This shaft carries the rotor of a drone's direct-drive motor. From the underside of the lower bearing, z = 0, two 12 x 24 x 6 mm bearings sit at 0 to 6 and 25 to 31 mm. Their inner rings must slide on during assembly and are then fixed with retaining compound. The rotor's cap has a 12 mm bore from z = 31.9 to 47. On top of it lies a propeller hub with a 16 mm centring bore, 7 mm deep. The propeller pulls up with 150 N at 4,500 rpm, and the lower bearing takes that pull. Drive torque goes from cap to hub directly. Below the bearing there is room to z = -3. Each gram counts, and water reaches the shaft; 800 are made a year.

Since no drive torque passes through it, the shaft only locates the rotor and holds it down. That allows a hollow one: an 8 mm bore from below, 49.4 mm deep, saves about 20 g. Stainless 303 turns well and resists the wet.

A 16 mm head, 3 mm thick, rests on the cap. Thrust lifts the cap against it, and the same head centres the propeller hub. Below it, a 12.04 mm seat presses into the cap's 12 mm bore. The bearing length is 11.98 mm, so the inner rings slide on before the compound sets. Both diameters are ground.

A circlip in an 11.5 mm groove under the lower bearing passes the pull on. The metal left there is 53.6 mm², so 150 N makes under 3 MPa. The shaft ends at z = -2.4, inside the room below.

The part in FreeCAD (millimetres):

```python
"""Motor shaft. Pressed through the bell cap; its head holds the cap down and pilots the propeller hub.
Heights here are 22 more than in the brief: the underside of the lower bearing lies at HUB_Z."""

import FreeCAD as App
import Part
from FreeCAD import Vector

SLIP = 0.05
HUB_Z = 22
SHAFT_D = 12
BEARING_TOP = 53
SHAFT_HEAD = 16
SHAFT_END = 19.6
SHAFT_BORE = 8
CLIP_GROOVE = 11.5
JOURNAL_D = SHAFT_D - 0.02
CAP_TOP = 69


def turned(profile):
    """Revolves a profile of (diameter, station) points about Z."""
    points = [Vector(d / 2, 0, s) for d, s in profile]
    face = Part.Face(Part.makePolygon(points + points[:1]))
    return face.revolve(Vector(0, 0, 0), Vector(0, 0, 1), 360)


SHAFT_PROFILE = [(JOURNAL_D - 0.8, SHAFT_END), (JOURNAL_D, SHAFT_END + 0.4), (JOURNAL_D, HUB_Z - 1.1), (CLIP_GROOVE, HUB_Z - 1.1), (CLIP_GROOVE, HUB_Z), (JOURNAL_D, HUB_Z), (JOURNAL_D, BEARING_TOP + 0.5),
                 (SHAFT_D + 0.04, BEARING_TOP + 1), (SHAFT_D + 0.04, CAP_TOP), (SHAFT_HEAD - SLIP, CAP_TOP), (SHAFT_HEAD - SLIP, CAP_TOP + 2.5), (SHAFT_HEAD - 1, CAP_TOP + 3)]

shaft = turned([(0, SHAFT_END), *SHAFT_PROFILE, (0, SHAFT_PROFILE[-1][1])])
shaft = shaft.cut(Part.makeCylinder(SHAFT_BORE / 2, CAP_TOP - SHAFT_END, Vector(0, 0, SHAFT_END)))

result = shaft
Part.show(result)
```
